**Shaft that works two board-locating pins**
- In a machine that fits parts to circuit boards, one rocker must swing two arms together by 12°. Each arm carries a locating pin 39.5 mm from the shaft's axis.
- Positions along the axis, from the middle:
  - Bronze bushes, bore 10.04 mm, from 290 to 300 mm on both sides.
  - Rocker at 0, 10 mm wide, bore 10.02 mm. Fixed cheeks with 10.03 mm bores stand close on both sides of it.
  - Two arms, 10 mm wide, bore 10.02 mm. They are set between 57.5 and 249 mm from the middle when the board size changes, about once a week.
- Rocker and arms each have an M5 threaded hole into the bore, all on the same side. The arms must stay in line at every setting.
- A finger presses the rocker with a rated 75 N, at most 30 mm from the axis.
- Indoors, 10 to 35 °C. 60 a year.

The arms must slide to a new place, yet always point the same way. So one flat runs along the shaft, and the set screws of the rocker and both arms bear on it. It lies 0.5 mm deep, which keeps screw marks below the round surface, where they can't jam an arm.

The flat is 560 mm long and ends 10 mm short of each bush, so the shaft is fully round inside them. At 600 mm overall it fills both bushes.

I take 10 mm hardened and ground shafting, sawn to length. It already has the finish and size that the bushes need; only the flat and the 0.5 mm end chamfers are ground.

Stiffness matters more than strength. The finger gives 75 N x 30 mm = 2,250 N mm, half to each arm. Over 249 mm that twists the shaft about 0.2°, or 0.14 mm at a pin. An 8 mm shaft would give 0.34 mm.

The cheeks beside the rocker hold the shaft endwise, so it needs no shoulders or clips.

CAD program (build123d, mm):

```python
"""Pin shaft. The set screws of both arms bear on its flat, so that they stay in line wherever they are set."""

from build123d import *

def about(size, middle=0):
    return middle - size / 2, middle + size / 2


LEAD_IN = 0.5
FLAT = 0.5
FIXTURE_L = 600
PIN_SHAFT_D = 10
PIN_FLAT_L = 560
RIGHT = (1, 0, 0)
REAR = (0, 1, 0)
UP = (0, 0, 1)
CUT = Mode.SUBTRACT
AXES = {"X": (RIGHT, REAR, UP), "Y": (REAR, RIGHT, UP), "Z": (UP, RIGHT, REAR)}  # the axis, then u and v across it


def across(axis, at):
    """The sketch plane across an axis: (y, z) on X, (x, z) on Y, (x, y) on Z."""
    return {"X": Plane.YZ.offset(at), "Y": Plane.XZ.offset(-at), "Z": Plane.XY.offset(at)}[axis]


def block(xs, ys, zs, mode=Mode.ADD):
    with Locations((sum(xs) / 2, sum(ys) / 2, sum(zs) / 2)):
        Box(*(abs(b - a) for a, b in (xs, ys, zs)), mode=mode)


def rod(axis, span, d, at=((0, 0),), mode=Mode.ADD):
    with BuildSketch(across(axis, min(span))) as sketch:
        with Locations(*at):
            Circle(d / 2)
    extrude(sketch.sketch, max(span) - min(span), dir=AXES[axis][0], mode=mode)


with BuildPart() as shaft:
    rod("X", about(FIXTURE_L), PIN_SHAFT_D)
    chamfer(shaft.edges().filter_by(GeomType.CIRCLE), LEAD_IN)
    block(about(PIN_FLAT_L), about(PIN_SHAFT_D), (PIN_SHAFT_D / 2 - FLAT, PIN_SHAFT_D), CUT)

result = shaft.part
```
